- Fixed half of the clamp that holds a welding torch on a robot.
- Datum: the torch's axis at the clamp's middle; x along the torch, y towards the loose jaw, z up.
- Torch collar: 26 mm diameter, 35 mm long, behind it a 32 mm nut that bears on the clamp's rear face.
- Bracket below: top face at z = −40, 42 mm wide, with M6 screws coming up at x = ±8.5, y = −11.
- The loose jaw is drawn on by two M5 screws at z = ±21.
- A 4 × 12 mm pin must enter the collar from the side, so that every torch sits at the same angle. The collar's hole for it is 4.02 mm wide and 5 mm deep, at the clamp's middle, and faces −y.
- Load: a torch set within a 3 kg payload, and knocks until a sensor trips.
- Heat and spatter nearby; 150 a year.

The jaw's accuracy lies in a half-round seat square to its end faces, so I mill it from 6061-T6 bar with the seat in the same profile.

It is 30 mm long, which leaves 5 mm of the collar free in front, and its rear face backs half of the nut. The clamping face stops 0.5 mm short of the torch's axis. With the same on the loose jaw there is a 1 mm gap, so the screws squeeze the collar before the jaws can touch.

The body is 20.5 mm thick and flush with the bracket's side. Two M6 threads in the foot, 11.5 mm deep, hold it down. The M5 threads are 14 mm deep and keep 5.5 mm of metal to the seat.

The pin's hole is reamed to 3.98 mm straight through the 8 mm behind the seat. Pressed flush with the outside, the 12 mm pin stands 4 mm into the collar.

The part in build123d (millimetres):

```python
"""Fixed jaw. The axes run as in the brief, but the brief's datum lies at (400, 0, 98) here."""

import math
from collections import namedtuple
from build123d import *

STOCK = 3  # machining stock on castings
PRESS = 0.02
PITCH = {3: 0.5, 4: 0.7, 5: 0.8, 6: 1, 8: 1.25, 10: 1.5, 12: 1.75, 16: 2, 32: 1.5}  # M32: EN 60423 gland thread
TAP_DRILL = {3: 2.5, 4: 3.3, 5: 4.2, 6: 5, 8: 6.8, 10: 8.5, 12: 10.2, 32: 30.5}
DRILL_POINT = 140
Holes = namedtuple("Holes", "plane points d depth kind sink sunk fine cone", defaults=("drill", 0, 0, 0, 0))  # drill, tap or ream; counterbore; a fine pitch; countersink
Bore = namedtuple("Bore", "plane steps cored", defaults=(0,))  # steps: (diameter, depth, lead-in); cored: the hole as cast
Facing = namedtuple("Facing", "plane length width stock", defaults=(STOCK,))
RingFace = namedtuple("RingFace", "plane outer inner")
Pocket = namedtuple("Pocket", "plane length width radius depth")
WAYS = {"+X": (1, 0, 0), "-X": (-1, 0, 0), "+Y": (0, 1, 0), "-Y": (0, -1, 0), "+Z": (0, 0, 1), "-Z": (0, 0, -1)}
CENTRE = [(0, 0)]


def on(way, x=0, y=0, z=0):
    """The plane through a point that looks one way."""
    return Plane((x, y, z), x_dir=(0, 1, 0) if "X" in way else (1, 0, 0), z_dir=WAYS[way])


HOLDER_WIDTH = 42
HOLDER_TOP = 58
HOLDER_END = 415
TORCH_Z = 98
TORCH_COLLAR = 26
JAW = 30
JAW_TOP = 130
JAW_GAP = 1
JAW_X = HOLDER_END - JAW / 2
TORCH_PIN = (4, 12)
JAW_FOOT_POINTS, JAW_POINTS = [(-8.5, 11), (8.5, 11)], [(0, 21), (0, -21)]
FIXED_JAW_CUTS = [Holes(on("-Z", JAW_X, 0, HOLDER_TOP), JAW_FOOT_POINTS, 6, 11.5, "tap"), Holes(on("+Y", JAW_X, -JAW_GAP / 2, TORCH_Z), JAW_POINTS, 5, 14, "tap"),
                  Holes(on("+Y", JAW_X, -TORCH_COLLAR / 2, TORCH_Z), CENTRE, TORCH_PIN[0] - PRESS, 8.8, "ream")]


def spun(points, plane=Plane.XY, radius=0):
    """The solid of revolution through (diameter, z) points; radius rounds the corners off the axis."""
    with BuildPart() as part:
        with BuildSketch(Plane.XZ) as half:
            Polygon(*[(d / 2, z) for d, z in points], align=None)
            if radius:
                fillet(half.vertices().filter_by(lambda v: v.X > 1e-6), radius)
        revolve(axis=Axis.Z)
    return plane.location * part.part


def rounded_box(length, width, radius, start, end, plane=Plane.XY):
    with BuildPart() as part:
        with BuildSketch(Plane.XY.offset(start)):
            if radius >= width / 2:
                SlotOverall(length, width)
            else:
                RectangleRounded(length, width, radius)
        extrude(amount=end - start)
    return plane.location * part.part


def outline(points, radius=0):
    with BuildSketch() as sketch:
        Polygon(*points, align=None)
        if radius:
            fillet(sketch.vertices(), radius)
    face = sketch.face()
    return face if face.normal_at().Z > 0 else -face


def oblong(x0, x1, y0, y1, radius=0):
    return outline([(x0, y0), (x1, y0), (x1, y1), (x0, y1)], radius)


def prism(face, start, end, plane=Plane.XY):
    return plane.offset(start).location * Solid.extrude(face, (0, 0, end - start))


def thread_pitch(holes):
    return holes.fine or PITCH.get(holes.d, 0)


def drilled_depth(holes):
    """How deep the drill's full diameter goes."""
    return holes.depth + {"drill": 0, "tap": 2.5 * thread_pitch(holes), "ream": 1}[holes.kind]


def drill_size(holes):
    return {"drill": holes.d, "tap": holes.d - holes.fine if holes.fine else TAP_DRILL.get(holes.d), "ream": round(holes.d - 0.2, 1)}[holes.kind]


def cutters(feature):
    """The room that a machined feature takes out."""
    plane, over = feature.plane, STOCK + 2
    if isinstance(feature, Holes):
        d, depth = drill_size(feature), drilled_depth(feature)
        points = [(0, over), (feature.sink, over), (feature.sink, -feature.sunk), (feature.d, -feature.sunk)] if feature.sink else [(0, 1), (feature.d, 1)]
        if feature.cone:
            points = [(0, 1), (feature.cone + 2, 1), (feature.d, (feature.d - feature.cone) / 2)]
        if feature.kind != "drill":
            points += [(feature.d, -feature.depth), (d, -feature.depth)]
        hole = spun(points + [(d, -depth), (0, -depth - d / 2 / math.tan(math.radians(DRILL_POINT / 2)))])
        return [plane.location * Pos(*at) * hole for at in feature.points]
    if isinstance(feature, Bore):
        points, top = [(0, 1)], 0
        for d, depth, lead in feature.steps:
            points += [(d + 2 * lead, 1)] * (top == 0) + [(d + 2 * lead, -top)] * bool(top or lead) + [(d, -top - lead)] * bool(lead) + [(d, -depth)]
            top = depth
        return [spun(points + [(0, -top)], plane)]
    if isinstance(feature, Facing):
        return [prism(oblong(-feature.length / 2, feature.length / 2, -feature.width / 2, feature.width / 2), 0, over + 2, plane)]
    if isinstance(feature, RingFace):
        return [spun([(feature.inner, 0), (feature.outer, 0), (feature.outer, over + 2), (feature.inner, over + 2)], plane)]
    if isinstance(feature, Pocket):
        return [rounded_box(feature.length, feature.width, feature.radius, -feature.depth, 2, plane)]
    with BuildPart() as groove:
        with BuildSketch(Plane.XY.offset(-feature.depth)):
            SlotArc(Edge.make_circle(feature.radius, start_angle=feature.start, end_angle=feature.end), feature.width)
        extrude(amount=feature.depth + 1)
    return [plane.location * groove.part]


def machine(*lists):
    """Takes the features out of the part that is being built."""
    for features in lists:
        for feature in features:
            add(cutters(feature), mode=Mode.SUBTRACT)


def jaw_outline(side, foot):
    with BuildSketch() as sketch:
        add(outline([(side * y, z) for y, z in ((JAW_GAP / 2, foot), (HOLDER_WIDTH / 2, foot), (HOLDER_WIDTH / 2, JAW_TOP - 4), (HOLDER_WIDTH / 2 - 4, JAW_TOP), (JAW_GAP / 2, JAW_TOP))]))
        with Locations((0, TORCH_Z)):
            Circle(TORCH_COLLAR / 2, mode=Mode.SUBTRACT)
    return sketch.face()


with BuildPart() as part:
    extrude(on("+X", JAW_X) * jaw_outline(-1, HOLDER_TOP), amount=JAW / 2, both=True)
    machine(FIXED_JAW_CUTS)

result = part.part
```
